- One cross pin locks a toy robot's head together, and its ends show as the ears. Positions are from the head's middle plane.
- Die-cast cheeks: outer faces at 6 mm each side, each about 3.2 mm thick, with a 2.3 mm bore. Each bore opens forward into a slot that narrows to 2.1 mm.
- Between them lie a brittle plastic face with a 2.6 mm hole and a neck with a 2.4 mm hole. Neither may be loaded by the fitting.
- Each ear stands out at least 2.5 mm.
- The pin goes in from one side, and both ends can be reached by a press.
- It must stay in under a 90 N pull, and must not turn or rattle.
- Needed: 200,000 a year.

Only one cheek can safely take a press fit, because the plastic and the neck between must stay unloaded. The pin is 2.2 mm across and slips through everything except the near cheek. There a knurled seat, 2.36 mm across and 2.8 mm long, bites the 2.3 mm bore.

A 3.2 mm collar stops on that cheek's outer face, so the depth needs no judgement. The 2.2 mm shank can't leave forward through the 2.1 mm slots.

After fitting, both cupped ends are rolled to 2.7 mm, wider than the bores, so the pin stays captive even if the knurl loosens. At 18.4 mm long it shows 3.2 mm at each side.

C10C is soft enough to head in one blow and to roll afterwards. Nickel plating keeps the ears bright.

CAD program (FreeCAD, mm):

```python
"""Ear pin."""

import FreeCAD as App
import Part
from FreeCAD import Vector

EDGE = 0.4
LEAD_IN = 0.3  # length of the cone that leads the knurled seat into its bore
HEAD_W = 12
EAR_D, EAR_L, EAR_CUP_D, EAR_CUP_H = 2.2, 18.4, 1.5, 0.7
EAR_BEAD_D, EAR_BEAD_H = 2.7, 0.7  # both ends are rolled after fitting, wider than the bores: the pin is captive
EAR_SEAT_D, EAR_SEAT_L = 2.36, 2.8  # knurled; it is pressed into the right cheek, with the left one on the anvil
EAR_COLLAR_D, EAR_COLLAR_H = 3.2, 0.5  # it stops on the right cheek


def flipped(section):
    """The other half of a symmetric section, running back."""
    return [(r, -z) for r, z in section[::-1]]


def ear_pin_seat():
    """Half section of the collar, and of the seat with its lead-in"""
    cheek = -HEAD_W / 2
    return [(EAR_D / 2, cheek - EAR_COLLAR_H), (EAR_COLLAR_D / 2, cheek - EAR_COLLAR_H), (EAR_COLLAR_D / 2, cheek), (EAR_SEAT_D / 2, cheek),
            (EAR_SEAT_D / 2, cheek + EAR_SEAT_L), (EAR_D / 2, cheek + EAR_SEAT_L + LEAD_IN)]


top = EAR_L / 2
end = [(EAR_D / 2, top - EAR_BEAD_H), (EAR_BEAD_D / 2, top - EAR_BEAD_H), (EAR_BEAD_D / 2, top), (EAR_CUP_D / 2, top),
       (EAR_CUP_D / 2 - 0.1, top - EAR_CUP_H / 2), (0, top - EAR_CUP_H)]
points = [Vector(r, 0, z) for r, z in flipped(end) + ear_pin_seat() + end]
section = Part.Face(Part.makePolygon(points + points[:1]))
pin = section.revolve(Vector(0, 0, 0), Vector(0, 0, 1), 360)
rims = [e for e in pin.Edges if isinstance(e.Curve, Part.Circle)
        and abs(e.Curve.Center.z) > top - 0.01 and e.Curve.Radius > EAR_D / 2]
pin = pin.makeFillet(EDGE, rims)

result = pin
Part.show(result)
```
